This part joins a robot's upper arm to its upright 8 mm shoulder shaft; ten are needed a year. The arm is a level square tube, 37 mm inside, that ends 16 mm behind the shaft. From the shaft's axis at the tube's mid-height, x outward, the top wall has 4.5 mm holes at x = −11 and 35. Two 11 mm collars on the shaft come through the walls and end at z = ±15. The shaft has a 3 mm cross hole at z = 0, at right angles to the tube, for a spring pin 16 mm long. The pin goes in through 4.5 mm holes in the tube's side walls, in line with the cross hole. Torque reaches 5.6 N m, and the arm's weight adds 5.8 N m of droop. Leads need a way at least 6 mm wide past one side. The part has to slide in from the tube's open end.

A plain block does this: 56 × 16 × 36 mm, milled from 6061-T6. It hangs from the top wall on two M4 screws and stays 1 mm clear of the bottom one, so it slides in and needs no fitting to the tube's height.

The droop sets the length. The tube tips about the block's outer edge, and the screw 52 mm behind it holds 5.8 / 0.052 = 112 N, which is little for an M4. The width equals the pin's length and leaves 10.5 mm on either side for leads.

The spring pin carries the torque. Each side of the block holds it over 4 mm, about 6 mm from the axis: 5.6 / 0.012 = 467 N on 12 mm², or 39 MPa. Recesses of 11.1 mm at top and bottom seat the collars, which fix the arm's height.

The part in CadQuery (millimetres):

```python
"""Shoulder hub."""

import cadquery as cq

TUBE, TUBE_WALL = 40, 1.5
ROOM = TUBE / 2 - TUBE_WALL
SHAFT_D = 8
HUB_X, HUB_W, HUB_Z, HUB_EDGE, HUB_SCREW_X, HUB_THREAD = (-15, 41), 16, (1 - ROOM, ROOM), 0.5, (-11, 35), 10  # it hangs from the tube's top wall, 1 clear of the bottom one
COLLAR_Z = 15
COLLAR_SEAT = 11.1
CROSS_PIN = 3
PITCH = {2: 0.4, 2.5: 0.45, 3: 0.5, 4: 0.7, 5: 0.8}
LEAD_IN = 0.4


def tap(body, d, places, depth):
    """A blind thread, with its core drilled three pitches deeper."""
    return (
        body.faces(">Z").workplane(origin=(0, 0, 0))
        .pushPoints(places)
        .cboreHole(d - PITCH[d], d, depth, depth + 3 * PITCH[d])
    )


low, high = HUB_Z
hub = (
    cq.Workplane("XY", origin=(HUB_X[0], 0, low))
    .box(HUB_X[1] - HUB_X[0], HUB_W, high - low, centered=(False, True, False))
    .faces("<Z or >Z").edges().chamfer(HUB_EDGE)
)

# collar seats
hub = (
    hub.faces(">Z").workplane(origin=(0, 0, 0)).hole(COLLAR_SEAT, high - COLLAR_Z)
    .faces("<Z").workplane(origin=(0, 0, 0)).hole(COLLAR_SEAT, -low - COLLAR_Z)
    .faces("<Z or >Z").edges("%CIRCLE").chamfer(LEAD_IN)
)

# shaft bore
hub = (
    hub.faces(">Z").workplane(origin=(0, 0, 0)).hole(SHAFT_D)
    .edges("%CIRCLE").edges(cq.selectors.RadiusNthSelector(0)).chamfer(LEAD_IN)
)

# cross pin
hub = (
    hub.faces(">Y").workplane(origin=(0, 0, 0)).hole(CROSS_PIN)
    .faces("<Y or >Y").edges("%CIRCLE").chamfer(LEAD_IN)
)

hub = tap(hub, 4, [(x, 0) for x in HUB_SCREW_X], HUB_THREAD)

result = hub
```
